A cabinet's top door must open to 110° and stay there in wind until someone releases it with one hand. A single link between door and cabinet does this.

Positions with the door shut, from the hinge axis (x away from the hinge, z up):
- pin on the door: x = 140, z = 6.4 mm;
- pin on the cabinet: x = 200, z = −17.5 mm.

Both pins are 6 mm shoulders, 4 mm long between their seat and a 10 mm head. The link must let the door shut fully and must stop it at 110°. A push of 100 N on the open door's edge, 484 mm from the hinge, must not bend it; the link's line then passes 85 mm from the hinge. When shut, it has to lie within x = 490 mm, inside the cabinet. Damp air. 25 a year.

The pins are 64.6 mm apart with the door shut and 293.3 mm at 110°. A slotted link covers both. It turns on the door's pin in a 6.3 mm hole, and a 6.4 mm slot slides over the cabinet's pin. The slot's end stops the door, which then leans 20° past upright and rests there by its own weight.

Against wind, the slot ends in a notch 5 mm deep on its upper side. The link drops, the pin sits in the notch, and lifting the link with one hand frees it.

It is laser cut from 3 mm S235 and zinc plated; 3 mm turns freely on a 4 mm shoulder. The 100 N push makes 100 × 484/85 = 570 N in the link. A push that shuts the door presses on the link. At 18 mm wide all along, with 5.8 mm on each side of the slot, it would buckle at about 620 N. That margin is too small: at 570 N a bow of 1 mm would grow to 1/(1 − 570/620) = 12 mm, which makes about 400 MPa, and S235 yields at 235. So the link is 18 mm wide only round the door's pin, to clear the door, and widens from 19 mm beyond that pin, to its full 24 mm at 27 mm. With 8.8 mm on each side of the slot it buckles at about 950 N, and the same bow grows to only 2.5 mm, or about 65 MPa. If one side took all the pull, it would see 22 MPa. Round the notch the link is 2 mm wider.

CAD program (OpenSCAD, mm):

```openscad
/* Door stay. The slot's end stops the door past its dead centre. There the stay drops onto the pin by its notch, and holds the door until it is lifted.
Drawn from the middle of the door's pin, with x along the slot and y pointing down, so the notch at negative y is on the upper side. */

$fn = 96;

DECK_Z = 472;
DECK_T = 8;
RAIL = 20;
RAIL_Z = DECK_Z + DECK_T;
CROSS_Z = RAIL_Z + RAIL;
CABINET_X = 10;
CABINET = 500;
CABINET_H = 288;
SHEET_T = 1.5;
SHEET_R = 1.5;
CABINET_Z = CROSS_Z + RAIL;
CABINET_TOP = CABINET_Z + CABINET_H;
CABINET_MID = CABINET_X + CABINET / 2;
DOOR_GAP = 2.9;
DOOR = 480;
DOOR_H = 19;
HINGE_D = 8;
DOOR_TOP = CABINET_TOP + DOOR_GAP + DOOR_H;
HINGE_AT = [CABINET_MID - DOOR / 2 - HINGE_D / 2, CABINET_TOP + HINGE_D / 2];
DOOR_SWING = 110;
STAY_XS = [156, 216];  // its pins on door and tub
STAY_W = 18;
STAY_T = 3;
STAY_NOTCH = 5;
// its width against buckling, and how far beyond the door's pin the tip of its round start lies; round that pin it must clear the door
STAY_WIDE = 24;
STAY_WIDE_X = 15;
STAY_BLOCK = [180, 20];
STAY_PIN = 6;
STAY_ON_DOOR = [STAY_XS[0], DOOR_TOP - SHEET_T - STAY_BLOCK[1] / 2];
STAY_ON_TUB = [STAY_XS[1], CABINET_TOP - SHEET_T - SHEET_R - STAY_BLOCK[1] / 2 - 0.5];
eps = 0.01;

function turned(v, angle) = [
    v[0] * cos(angle) - v[1] * sin(angle),
    v[0] * sin(angle) + v[1] * cos(angle)
];

// From pin to pin, with the door open so far.
function stay_span(angle) =
    round(100 * norm(HINGE_AT + turned(STAY_ON_DOOR - HINGE_AT, angle) - STAY_ON_TUB)) / 100;

shut = stay_span(0);
opened = stay_span(DOOR_SWING) - 0.2;
slot = STAY_PIN + 0.4;
wide_from = STAY_WIDE_X + STAY_WIDE / 2;  // middle of the wide part's round start

// Round-ended bar between two centres.
module bar(from, to, width, height) {
    linear_extrude(height)
        hull()
            for (p = [from, to])
                translate(p) circle(d = width);
}

difference() {
    union() {
        bar([0, 0], [opened, 0], STAY_W, STAY_T);
        bar([wide_from, 0], [opened, 0], STAY_WIDE, STAY_T);
        bar([opened, 0], [opened, -STAY_NOTCH], STAY_WIDE + 2, STAY_T);
    }
    translate([0, 0, -eps]) {
        cylinder(r = STAY_PIN / 2 + 0.15, h = STAY_T + 2 * eps);
        bar([shut, 0], [opened, 0], slot, STAY_T + 2 * eps);
        bar([opened, 0], [opened, -STAY_NOTCH], slot, STAY_T + 2 * eps);
    }
}
```
